- Carries high voltage through the plastic lid of an air duct, from a resistor strip behind it to the spring that feeds an emitter needle.
- Datum: the lid's duct-side face. The lid is 2.4 mm thick.
- Duct side: the needle's contact stands 7.7 mm in front of the datum. A coil spring, 3 mm outside and 6 mm long when compressed, presses on it with 1.4 N. It must stay on the post when the needle is pulled out. Air flows round the post inside a 7.6 mm bore.
- Back: the strip is 1 mm thick, with its near face 3.4 mm behind the datum and a 2.4 × 1.2 mm slot for each post. Resin must flow under it.
- An earthed electrode lies 7.7 mm behind the datum. Keep at least 2.3 mm of resin before it, at 8.5 kV.
- The duct holds 0.5 MPa without leaking.
- We need 24,000 a year.

Every diameter shares one axis, so the post is turned in one piece from brass bar, and tin plated to take solder.

- **Cup:** the front is 4.2 mm across, which leaves 1.7 mm all round for air. Its cup is 2.8 mm deep and guides the spring. The last 0.7 mm narrows from 3.2 to 3 mm and seats the end coil, where the cup is crimped on it.
- **Collar:** 5 mm across and 1 mm thick, it is buried in the lid, which is moulded round it. Air and spring push with 0.5 × π/4 × 4.2² + 1.4 = 8.3 N. The 0.9 mm of plastic behind the collar takes that in shear at 8.3 / (π × 5 × 0.9) = 0.6 MPa.
- **Shoulder:** a 1.8 mm neck is wider than the slot, so the strip rests on it, 1 mm clear of the lid for the resin.
- **Pin:** 1 mm thick, it stands 0.7 mm through the strip for soldering. That leaves 2.6 mm to the electrode, or 8.5 / 2.6 = 3.3 kV/mm.

CAD program (CadQuery, mm):

```python
"""Contact post. Its cup guides the spring and is crimped on the last coil; the strip is soldered on its pin.

z = 0 at the cup's mouth, 4.5 mm in front of the lid's duct-side face, and z points back to the strip.
SPRING_X, POST_X and STRIP_X count the same way, but from a plane 11 mm in front of that face.
"""

import cadquery as cq

SPRING_X = 3.3
SPRING_L = 6
SPRING_D = 3
POST_X, POST_L, POST_D, CUP_D, CRIMP_L, STAND_D, POST_PIN = 6.5, 9.6, 4.2, 3.2, 0.7, 1.8, 1
COLLAR_D, COLLAR_Z, COLLAR_L = 5, 5, 1
STRIP_X = 14.4


def turned(*points):
    """A solid of revolution about z from (radius, z) points."""
    return cq.Workplane("XZ").polyline(points).close().revolve(360, (0, 0, 0), (0, 1, 0))


cupped = True

r, collar, stand, pin = POST_D / 2, COLLAR_D / 2, STAND_D / 2, POST_PIN / 2
seat, shoulder = SPRING_X + SPRING_L - POST_X, STRIP_X - POST_X
post = turned((0, 0), (r, 0), (r, COLLAR_Z), (collar, COLLAR_Z), (collar, COLLAR_Z + COLLAR_L), (stand, COLLAR_Z + COLLAR_L),
              (stand, shoulder), (pin, shoulder), (pin, POST_L), (0, POST_L))
if cupped:
    post = post.cut(cq.Workplane("XY").circle(CUP_D / 2).extrude(seat - CRIMP_L))
    post = post.cut(cq.Workplane("XY").circle(SPRING_D / 2).extrude(seat))

result = post
```
